A sprung arm on our tracked robot must stop dead at both ends of a 37 degree swing. The stop is a pin on the arm that runs in an arc slot in the hull's side wall.

Take the wall's outer face as datum. The wall is 1.5 mm thick, and the arm's inner face is 4.15 mm outside it. An M3 screw comes through the arm from the far side, 16 mm from the pivot, and needs something to screw into. The slot is 5.8 mm wide on that same 16 mm radius. Its round ends are centred at 1.43 and 35.57 degrees of the swing, and the arm has to stop at 0 and 37.

Up to 64 N presses on the stop. Behind the wall, keep within 3 mm. 6,000 a year, dry indoor use.

The slot's ends decide the diameter. At each stop the pin's centre lies 1.43 degrees beyond the end's centre, which is 0.4 mm on a 16 mm radius. The slot's end radius is 2.9 mm, so the pin's is 2.5: 5 mm across, with 0.4 mm free on either side as it travels.

I make the pin the screw's own nut, tapped M3 right through; a plain nut on the arm's other face locks it. A collar 7 mm across and 3 mm long gives it a broad seat on the arm and still clears the wall by 1.15 mm. The whole pin is 6.5 mm long, so it passes through the wall and 0.85 mm beyond.

At the collar's root the load bends the tapped pin by only 64 x 1.9 / 10.7 = 11 MPa. Free-cutting steel is ample, and it turns and taps quickly from bar. It is zinc plated, with a 0.3 mm chamfer on the end that enters the slot.

The model, in CadQuery:

```python
"""Stop pin. z = 0 is its seat on the arm's inner face, 4.15 mm outside the wall's outer face; z points inward, through the wall."""

import cadquery as cq

EDGE = 0.3  # chamfer on small turned pieces
STOP_PIN_D = 5
STOP_PIN_L = 6.5
STOP_COLLAR = (7, 3)


def collared_profile(collar, d, length, bore):
    """A collar on z = 0 and a chamfered spigot above it."""
    (collar_d, collar_l), r = collar, d / 2
    return [(bore / 2, 0), (collar_d / 2, 0), (collar_d / 2, collar_l), (r, collar_l), (r, length - EDGE), (r - EDGE, length), (bore / 2, length)]


STOP_PIN = (STOP_COLLAR, STOP_PIN_D, STOP_PIN_L, 3)
profile = collared_profile(*STOP_PIN)

result = cq.Workplane("XZ").polyline(profile).close().revolve(360, (0, 0, 0), (0, 1, 0))
```
